- Covers the middle of a pool cleaner's wheel, with the axle's end and its clip.
- All heights count outward from the inner face of the wheel's web.
- The cap sits inside a ring of 108.9 mm bore, whose edge is at 15 mm. A ledge at 2.5 mm, from radius 53.1 to 54.4, can carry it.
- A shelf from -7 to -4.5 mm has twelve windows, each 8 mm wide and open from radius 48.3 to 52.6.
- The axle's end reaches 11.2 mm. Its clip is 20 mm across and reaches 8.9 mm.
- The tyre's lugs reach 21 mm and must touch a pool wall before the cap does.
- It is pushed on by hand, with no loose fasteners.
- Exposed to sun, chlorine and light knocks.
- Needed: 80,000 a year.

Sun and chlorine point to ASA, injection moulded with 2 mm walls. The cap is 108.6 mm across, stands on the ledge and rises to 17 mm in the middle. That clears the axle's end inside and stays 4 mm behind the lugs outside.

Three hooks go through three of the twelve windows and catch under the shelf by about 0.7 mm. They are 6.5 mm wide and roughly 2 mm thick. Each hangs from the floor of one of three scoops in the face, which gives about 17 mm of free length. Pushing the cap on strains a free hook by about 1.5 x 2 x 0.7/17² = 0.7%, which ASA bears.

Over each hook the rim has a notch. The mould's cavity reaches through it to form the barb, so the tool opens straight, without slides. At 80,000 a year that keeps tool and cycle simple.

The notch reaches right through the rim: its inner face lies about 0.1 mm nearer the axle than the rim's. With that face 0.3 mm further out, a film of 0.15 to 0.2 mm would tie both sides of each hook to the rim, down to the ledge. Until it tore, only 9.6 mm of the hook would be free, and the strain would be 1.5 x 2 x 0.7/9.6² = 2.3%, three times as much.

Under the outer slope of each scoop the inside rises with the face, which keeps the wall at 2 mm. If the inside stayed flat, the wall would grow to about 4 mm there, which would leave sink marks and slow the cycle.

CAD program (build123d, mm):

```python
"""Hub cap."""

import math
from build123d import *

DRAFT = 1
WEB = 2.5
SHELF = -7
CAP_R, CAP_WALL, CAP_CROWN, CAP_EDGE = 54.3, 2, 17, 14.5
SCOOPS, SCOOP_AT, SCOOP_R, SCOOP_FLOOR = 3, 64, 42, 12.3
TAB_R, TAB_T, TAB_W, BARB = 52.4, 2.1, 6.5, 0.9


def tan(angle):
    return math.tan(math.radians(angle))


def drafted(outline, z0, z1, draft=DRAFT):
    """A prism from z0 to z1 that narrows by the draft. outline(inset) gives its section as a wire."""
    inset = abs(z1 - z0) * tan(draft)
    return Solid.make_loft([Pos(0, 0, z0) * outline(0), Pos(0, 0, z1) * outline(inset)], ruled=True)


def oblong(w, l, r):
    with BuildSketch() as sketch:
        RectangleRounded(w, l, r)
    return sketch.wire()


def block(w, l, r, z0, z1, draft=DRAFT, at=(0, 0)):
    """A box with round corners, w x l at z0, that narrows toward z1."""
    return Pos(*at) * drafted(lambda i: oblong(w - 2 * i, l - 2 * i, max(r - i, 0.3)), z0, z1, draft)


def post(d, z0, z1, draft=0.5, at=(0, 0)):
    """A round boss or core pin, d across at z0, that narrows toward z1."""
    plane = Plane((*at, z0), z_dir=(0, 0, 1 if z1 > z0 else -1))
    if not draft:
        return Solid.make_cylinder(d / 2, abs(z1 - z0), plane)
    return Solid.make_cone(d / 2, d / 2 - abs(z1 - z0) * tan(draft), abs(z1 - z0), plane)


def cap_body(wall):
    with BuildPart() as part:
        with BuildSketch(Plane.XZ):
            with BuildLine():
                rim = (CAP_R - 0.15 - wall, CAP_EDGE - wall)
                TangentArc((0, CAP_CROWN - wall), rim, tangent=(1, 0))
                Polyline(rim, (CAP_R - wall, WEB - wall), (0, WEB - wall), (0, CAP_CROWN - wall))
            make_face()
        revolve(axis=Axis.Z)
        scoop = post(2 * SCOOP_R + wall, SCOOP_FLOOR - wall, CAP_CROWN + 2, -35, (SCOOP_AT, 0))
        scoop &= post(2 * (CAP_R - 4.5) + 0.73 * wall, SCOOP_FLOOR - wall, CAP_CROWN + 2, -50)  # the outer slope, which the inside follows
        with PolarLocations(0, SCOOPS):
            add(scoop, mode=Mode.SUBTRACT)
    return part.solid()


def cap_notch():
    """The opening over a hook, through which the mould forms its barb. It cuts right through the rim, to free the hook's sides."""
    return block(6, TAB_W + 1.6, 0.3, CAP_CROWN, SHELF - 0.1, 0.5, at=(TAB_R + 2.5, 0))


with BuildPart() as cap:
    add(cap_body(0))
    add(cap_body(CAP_WALL), mode=Mode.SUBTRACT)
    with BuildPart(mode=Mode.PRIVATE) as hook:
        with BuildSketch(Plane.XZ):
            catch = SHELF - 0.1
            Polygon((TAB_R - TAB_T - 0.4, SCOOP_FLOOR - 0.5), (TAB_R - TAB_T + 0.1, catch - 3.4), (TAB_R - 0.5, catch - 3.4), (TAB_R + BARB, catch - 0.6),
                    (TAB_R + BARB, catch), (TAB_R + 0.05, catch), (TAB_R + 0.05, SCOOP_FLOOR - 0.5), align=None)
        extrude(amount=TAB_W, both=True)
        add(block(10, TAB_W, 0.3, SCOOP_FLOOR, SHELF - 4, 0.5, at=(TAB_R, 0)), mode=Mode.INTERSECT)
    with PolarLocations(0, SCOOPS):
        add(hook.part)
        add(cap_notch(), mode=Mode.SUBTRACT)

result = cap.solid()
```
